This block carries a probe positioner's arm up and down over 12.7 mm. In millimetres from its middle, its centreline and the fixed face behind it: two roller bars of 37.5 x 6.5 x 6 have grooved faces 14.7 to each side and front faces at 6.6, each with three M3 threads 10 apart, 18 out; the left bar is backed by a 1 in 10 gib, 29.5 long and 3.8 thick under its head, which shifts it 0.3 each way; the head, 3 high, reaches 28.9 left and forward to 9.4, and the gib is worked from above by two screws through it, 26.7 left: an M2 at 3.6 that draws it into the block, and an M2.5 jack screw at 7.2 that stands on the block; a drive nut 7.4 wide, 2.4 left, reaches to 12, with M2 threads 0.1 and 5.3 up; the arm's flange seats at 20, with M4 screws 25.6 right and 10 left, 10.7 up and 5.3 down, and 3 mm dowels 25.6 to each side, 2.7 up; a plate on the top end and one on the bottom have M3 screws 21 to each side, at 10.5. The bars are tightened from the front, the left one once it is preloaded, a cable pulls 15 N sideways 109 mm ahead of the flange seat, and 300 blocks a year are wanted.

Milled from 6061-T6 and black anodised, the block is 37.5 mm high like its bars, 61 mm wide and 19.4 mm thick. The right bar bears on a shoulder. Behind the left one, the pocket's outer wall leans 1 in 10 to match the gib, and the pocket is open at the top so that the gib can be set from there. The bars' screws pass through from the front in 3.7 mm holes. That leaves an M3 screw 0.35 mm to each side, enough for the bar to follow the gib's 0.3 mm. A groove 7.44 mm wide runs the full height and squares the 7.4 mm nut to its screw. Two pressed dowels locate the arm, so the four M4 screws only clamp it. Their columns stand 35.6 mm apart, and the cable's 15 x 109 N mm adds about 46 N to one pair.

CAD program (build123d, mm):

```python
"""Z carriage, drawn lying on its back: from its middle x runs down and y to the left, and z runs forward from the fixed face."""

from dataclasses import dataclass
from build123d import *

BASE_H = 17.6
GAP = 0.6  # between a bed and its carriage; the inner ways stand on a pad of this height
SADDLE_H = 20.2
SADDLE_X = 59.4
WEDGE_H = 57
WEDGE_FRONT = 31.8
WEDGE_Y = -5.6
Z_CARRIAGE_L, Z_CARRIAGE_W, Z_CARRIAGE_H, Z_CARRIAGE_CHAMFER = 37.5, 61, 20, 1
Z_CARRIAGE_DROP, Z_BED_L = 28, 54  # down from the wedge's top
Z_TRAVEL = 12.7
WAY_GAP = 1
WAY_SET_BACK = 0.5  # the X and Y inner ways and their covers end short of the bed, so that knob block and end plate seat on the bed alone
PRELOAD_ROOM = 0.3  # behind the left outer way; here the gib's pocket takes it in
Z_WAY_SCREW_D = 3
Z_WAY_GRIP = 7
Z_WAY_FLOAT = 0.3  # on the diameter of those screws' holes, so that the way can follow the gib's whole range
GIB_L, GIB_T, GIB_TAPER, GIB_TRAVEL = 29.5, 4.1, 10, 3  # a gib of 1 in 10 backs the left Z outer way, and takes up 0.3 each way
GIB_ROOT = 1.2
GIB_ROOM = (7, 8.1)
GIB_SCREW_AT = 5.5
GIB_SCREW_D = 2
GIB_SCREW_L = 12
GIB_EAR_ROOM = (5.2, 9.1)
GIB_SCREW_HOLD = GIB_SCREW_L + GIB_TRAVEL - GIB_ROOM[0]
PLATE_SCREW_HOLD = 5.3
Z_PLATE_SCREW = (21, 10.5)
BLOCK_SCREW_PITCH = 20.4
NUT_W = 7.4
NUT_L = 10
NUT_CLEAR = 0.3
NUT_KEY_W = 3
NUT_TOP = 12
NUT_FIT = 0.04
Z_NUT_AT, Z_NUT_SCREWS, Z_NUT_SEAT = 2.5, (-5.3, -0.1), 16.5
BACKLASH_NUT_L = 5
NUT_SPRING = dict(wire=0.7, outer=7, active_coils=4, free_length=14, fitted_length=7)  # 17 N, more than the cable pulls
BACKLASH_REACH = NUT_SPRING["fitted_length"] + BACKLASH_NUT_L
FLANGE_DROP = 28.3  # its lower edge, under the middle of the Z carriage
FLANGE_SCREWS = [(y, z) for y in (-25.6, 10) for z in (23, 39)]  # a rib on the arm covers the left end of the flange, so the left pair stands at the rib's root
FLANGE_SCREW_HOLD = 6
ARM_PIN_PITCH = 51.2
ARM_PIN_Z = 31
ARM_PIN_L = 10
ARM_PIN_PROUD = 4
PIN_HOLE = 2.98
PIN_ROOM = 1
SCREWS = {2: (0.4, 2.4, 4.2, 3.8, 1.5), 2.5: (0.45, 2.9, 5, 4.5, 2), 3: (0.5, 3.4, 6, 5.5, 2.5), 4: (0.7, 4.5, 7.5, 7, 3)}
SIDES = (-1, 1)
UP, DOWN = (0, 0, 1), (0, 0, -1)
HANGING = (Align.CENTER, Align.CENTER, Align.MAX)


def facing(point, outward, x_dir=None):
    """A place on a face, with its z pointing out of the work."""
    return Plane(origin=point, x_dir=x_dir, z_dir=outward).location


def lifted(z):
    return Pos(0, 0, z)


def about(size, middle=0):
    return middle - size / 2, middle + size / 2


@dataclass(frozen=True)
class Section:
    """The cross-section of a slide: y across it, z up from its bed."""
    way_face: float  # the grooved face of the inner ways
    way_w: float
    way_h: float
    way_screw: float
    way_holes: float  # from the grooved face
    land_h: float
    channel_floor: float
    ceiling: float
    lead_y: float
    lead_z: float
    nut_w: float  # with the key, if that lies beside the backlash nut
    block_y: float
    block_w: float
    block_z: tuple
    block_screw: tuple

    @property
    def vee_z(self):
        return GAP + self.way_h / 2

    @property
    def way_top(self):
        return GAP + self.way_h

    @property
    def pocket(self):
        return self.way_face + WAY_GAP + self.way_w

    @property
    def way_seats(self):
        return -self.pocket, self.pocket + PRELOAD_ROOM

    @property
    def nut_y(self):
        return self.lead_y - (self.nut_w - NUT_W) / 2

    @property
    def channel_w(self):
        return self.nut_w + 2 * NUT_CLEAR


WIDE = Section(way_face=18.8, way_w=8, way_h=8, way_screw=2.5, way_holes=4, land_h=4, channel_floor=0.6, ceiling=11,
               lead_y=6, lead_z=4.6, nut_w=NUT_W + NUT_KEY_W, block_y=0, block_w=38, block_z=(-5, 13.1), block_screw=(BLOCK_SCREW_PITCH / 2, -1.7))
NARROW = Section(way_face=13.7, way_w=6.5, way_h=6, way_screw=2, way_holes=3.3, land_h=2.5, channel_floor=-2, ceiling=7.3,
                 lead_y=2.4, lead_z=2, nut_w=NUT_W, block_y=2.4, block_w=32, block_z=(-6.8, 11.8), block_screw=(BLOCK_SCREW_PITCH / 2, -3))


@dataclass(frozen=True)
class Slide:
    """One axis. Its frame lies on the bed at the knob's end, with x along the travel."""
    frame: Location
    section: Section
    bed_l: float
    bed_holes: tuple  # count and pitch in an inner way
    carriage_l: float
    carriage_holes: tuple
    middle: float  # of the travel
    at: float  # where the carriage stands
    travel: float
    rollers: int
    plate_screw: tuple
    nut_at: float = 0  # from the carriage's middle

    @property
    def carriage(self):
        return self.frame * Pos(self.at, 0, 0)

    @property
    def inner_way_l(self):
        return self.bed_l - (2 * WAY_SET_BACK if self.section is WIDE else 0)

    @property
    def range(self):
        return [round(self.middle + side * self.travel / 2 - self.at, 2) for side in SIDES]

    @property
    def screw_ends(self):
        """The lead screw's shoulder and tip, which the nuts reach at the ends of the travel."""
        near, far = about(self.travel + NUT_L, self.middle + self.nut_at)
        return near - BACKLASH_REACH, far


TURNED_OVER = Rot(180, 0, 0)
X_BED = lifted(BASE_H)
Z_BED = facing((WEDGE_FRONT, 0, WEDGE_H), (1, 0, 0), DOWN)  # on the wedge
SADDLE = X_BED * Pos(SADDLE_X, 0, 0)
WEDGE = SADDLE * Pos(0, WEDGE_Y, SADDLE_H)
Z_SLIDE = Slide(WEDGE * Z_BED, NARROW, Z_BED_L, (3, 17), Z_CARRIAGE_L, (3, 10), Z_CARRIAGE_DROP, Z_CARRIAGE_DROP, Z_TRAVEL, 7, Z_PLATE_SCREW, Z_NUT_AT)
ARM_SEAT = facing((FLANGE_DROP, 0, Z_CARRIAGE_H), (-1, 0, 0), UP)  # on the Z carriage


def row(count, pitch):
    return [(k - (count - 1) / 2) * pitch for k in range(count)]


def outer_ways(slide):
    s = slide.section
    return [Pos(0, side * (s.way_face + WAY_GAP), s.vee_z) * Rot(180, 0, 90 - side * 90) for side in SIDES]


def way_holes(section, holes, z):
    return [Pos(x, -section.way_holes, z) for x in row(*holes)]


def carriage_way_holes(slide):
    return [way * hole for way in outer_ways(slide) for hole in way_holes(slide.section, slide.carriage_holes, -slide.section.way_h / 2)]


def on_taper(x):
    """A point of the gib's back, from its head."""
    return x, GIB_T - x / GIB_TAPER


def end_face(x, side):
    """An end of a bed or carriage: x across it, y up, z out."""
    return facing((x, 0, 0), (side, 0, 0), (0, side, 0))


def carriage_ends(slide):
    return [end_face(side * slide.carriage_l / 2, side) for side in SIDES]


def pair(across, up):
    return [Pos(side * across, up, 0) for side in SIDES]


def plate_holes(slide):
    return [end * hole for end in carriage_ends(slide) for hole in pair(*slide.plate_screw)]


Z_NUT_SEATS = [Pos(x, NARROW.lead_y, Z_NUT_SEAT) for x in Z_NUT_SCREWS]
Z_WAY_SEATS = [hole * TURNED_OVER * lifted(Z_WAY_GRIP) for hole in carriage_way_holes(Z_SLIDE)]
FLANGE_HOLES = [facing((0, y, z), (1, 0, 0)) for y, z in FLANGE_SCREWS]  # in the arm's frame
ARM_PINS = [facing((0, y, ARM_PIN_Z), (1, 0, 0)) for y in about(ARM_PIN_PITCH)]
GIB = Pos(Z_CARRIAGE_L / 2 - GIB_TRAVEL - GIB_L, NARROW.pocket, GAP)  # on the Z carriage
GIB_SCREW, GIB_THREAD = (facing((x, GIB_SCREW_AT, NARROW.way_h / 2), (-1, 0, 0)) for x in (0, GIB_ROOM[0]))
GIB_MOUTH = GIB_L + GIB_TRAVEL - Z_CARRIAGE_L
GIB_POCKET = [(GIB_MOUTH, 0), (GIB_L + GIB_TRAVEL, 0), on_taper(GIB_L + GIB_TRAVEL), on_taper(GIB_ROOM[0]), GIB_ROOM, (GIB_MOUTH, GIB_ROOM[1])]
EAR_WALLS = about(GIB_EAR_ROOM[0], GIB_SCREW_AT)
EAR_POCKET = [(GIB_MOUTH, EAR_WALLS[0]), *[(GIB_ROOM[0], y) for y in EAR_WALLS], (GIB_MOUTH, EAR_WALLS[1])]


def slab(x, y, z, at=Location(), mode=Mode.ADD):
    """A box between two values on each axis."""
    with Locations(at * Pos(sum(x) / 2, sum(y) / 2, sum(z) / 2)):
        Box(*(abs(b - a) for a, b in (x, y, z)), mode=mode)


def bore(place, d, depth):
    with Locations(place):
        Cylinder(d / 2, depth, align=HANGING, mode=Mode.SUBTRACT)


def drill(place, d, depth):
    bore(place, d, depth)
    with Locations(place * lifted(-depth)):
        Cone(0, d / 2, 0.3 * d, align=HANGING, mode=Mode.SUBTRACT)


def tap_depths(d, hold):
    """Thread and core hole for a screw that enters by hold."""
    pitch = SCREWS[d][0]
    return hold + 1.5 * pitch, hold + 3.5 * pitch


def tap(place, d, hold):
    thread_depth, core_depth = tap_depths(d, hold)
    bore(place, d, thread_depth)
    drill(place, d - SCREWS[d][0], core_depth)


def counterbore(seat, d, above, below, wider=0):
    """Room for a cap screw whose head bears at seat."""
    bore(seat * lifted(above), SCREWS[d][2] + wider, above)
    bore(seat, SCREWS[d][1] + wider, below)


def carriage_features(slide, at=Location()):
    """Channel and seats for the outer ways, and the end plates' holes."""
    s, length = slide.section, about(slide.carriage_l)
    slab(length, s.way_seats, (0, s.way_top), at, Mode.SUBTRACT)
    slab(length, about(2 * (s.way_face + WAY_GAP)), (0, s.ceiling), at, Mode.SUBTRACT)
    for hole in plate_holes(slide):
        tap(at * hole, 3, PLATE_SCREW_HOLD)


with BuildPart() as carriage:
    slab(about(Z_CARRIAGE_L), about(Z_CARRIAGE_W), (GAP, Z_CARRIAGE_H))
    chamfer(carriage.edges().filter_by(Axis.Y).group_by(Axis.Z)[-1], Z_CARRIAGE_CHAMFER)
    carriage_features(Z_SLIDE)
    slab(about(Z_CARRIAGE_L), about(NUT_W + NUT_FIT, NARROW.nut_y), (0, NUT_TOP), mode=Mode.SUBTRACT)
    for seat in Z_NUT_SEATS:
        counterbore(seat, 2, Z_CARRIAGE_H, Z_NUT_SEAT)
    for seat in Z_WAY_SEATS:
        counterbore(seat, Z_WAY_SCREW_D, Z_CARRIAGE_H, Z_WAY_GRIP, Z_WAY_FLOAT)
    with BuildSketch(Plane(GIB)) as pocket:
        Polygon(*GIB_POCKET, align=None)
        fillet(pocket.vertices().group_by(Axis.X)[1], GIB_ROOT)
    extrude(amount=NARROW.way_h, mode=Mode.SUBTRACT)
    with BuildSketch(Plane(GIB)) as ear_pocket:
        Polygon(*EAR_POCKET, align=None)
        fillet(ear_pocket.vertices().group_by(Axis.X)[-1], GIB_ROOT)
    extrude(amount=GIB_EAR_ROOM[1], mode=Mode.SUBTRACT)
    tap(GIB * GIB_THREAD, GIB_SCREW_D, GIB_SCREW_HOLD)
    for hole in FLANGE_HOLES:
        tap(ARM_SEAT * hole, 4, FLANGE_SCREW_HOLD)
    for hole in ARM_PINS:
        drill(ARM_SEAT * hole, PIN_HOLE, ARM_PIN_L - ARM_PIN_PROUD + PIN_ROOM)

result = carriage.part
```
